The stiff inside of a side handle on a flat glass pot lid; 200,000 a year.

- Datum: lid axis, handle along y.
- Two rivets at x = ±47.2, y = 84. Each has a 7.2 mm shoulder that stops against the underside of this part, then a 4.5 mm tail that is upset on top.
- Around the rivets it lies on rubber pads that protect the glass. They run to y = 71.
- The lid's steel rim has a flat top between 118.9 and 121.9 mm radius, level with the pads. This part should rest on it.
- A rubber grip is moulded round the outer part: bar centred at y = 168, arms from y = 135.5, 19 mm wide and 12.5 mm thick. It must not slip.
- Load: 100 N down at the bar while the cook holds the lid on; no lasting bend.
- 200 °C, steam, dishwasher.

Pads and rim are level, so this can be a flat U: stainless 304, 3 mm thick, blanked and pierced in one stroke, then tumbled and polished.

Under 100 N each arm carries 50 N and levers over the rim about 56 mm from the load. At 13.9 mm wide that gives 134 MPa, against a yield of 205 cold and 145 at 200 °C; 2 mm strip would see 300. The width also leaves 2.5 mm of rubber at each side of the grip.

The tabs end at y = 72, which is 12 mm past the rivets and 1 mm short of the pads' ends, so no steel edge meets the glass. The rivet holes are 4.6 mm: they pass the tail and stop the shoulder.

Two 4.8 mm holes at x = ±38 key the grip. They lie near the bar's ends, where it bends least. All holes are at least 1.5 times the thickness, which punches cleanly. Corners are rounded 3 mm.

CAD program (CadQuery, mm):

```python
"""Lid handle core."""

from math import cos, pi, radians, sin, tan
import cadquery as cq

BORE = 240  # the 24 cm cookware size
WALL = 3  # the pot's wall
POT_R = BORE / 2 + WALL
CORE_T = 3
CORE_CORNER_R = 3
KEY_D, KEY_X = 4.8, 38  # holes that key the grip, near the bar's ends where it bends least
LEG_ANGLE = 22  # each side of the handle's middle
LEG_W = 15
LEG_FACE_R = POT_R + CORE_T  # outer face of the legs on the pot's own handles; this core has none, but its arms line up with theirs
ARM_X = LEG_FACE_R * sin(radians(LEG_ANGLE))
ARM_W = LEG_W * cos(radians(LEG_ANGLE))
LID_RIVET_Y = 84
TAB_END = 72  # from the lid's axis
GRIP_REACH = 177.5  # from the lid's axis
GRIP_W = 19
GRIP_CORNER = 6  # cut off at 45 degrees
BAR_Y = GRIP_REACH - GRIP_W / 2
LID_RIVET_HOLE = 4.6
LID_RIVET_PLACES = [(x, LID_RIVET_Y) for x in (ARM_X, -ARM_X)]
KEY_SPOTS = [(x, BAR_Y) for x in (-KEY_X, KEY_X)]


def u_corners(width, start):
    """The right half of a U of this width on the handle's centre line, from the bar's front round to its back."""
    half = width / 2
    cut = GRIP_CORNER - (GRIP_W / 2 - half) * (1 - tan(pi / 8))
    return [(ARM_X + half - cut, BAR_Y + half), (ARM_X + half, BAR_Y + half - cut), (ARM_X + half, start),
            (ARM_X - half, start), (ARM_X - half, BAR_Y - half)]


right = u_corners(ARM_W, TAB_END)

core = (
    cq.Workplane("XY")
    .polyline([(-x, y) for x, y in right] + right[::-1])
    .close()
    .extrude(CORE_T / 2, both=True)
    .edges("|Z")
    .fillet(CORE_CORNER_R)
)

core = (
    core.faces(">Z")
    .workplane(origin=(0, 0, 0))
    .pushPoints(KEY_SPOTS)
    .hole(KEY_D)
    .faces(">Z")
    .workplane(origin=(0, 0, 0))
    .pushPoints(LID_RIVET_PLACES)
    .hole(LID_RIVET_HOLE)
)

result = core
```
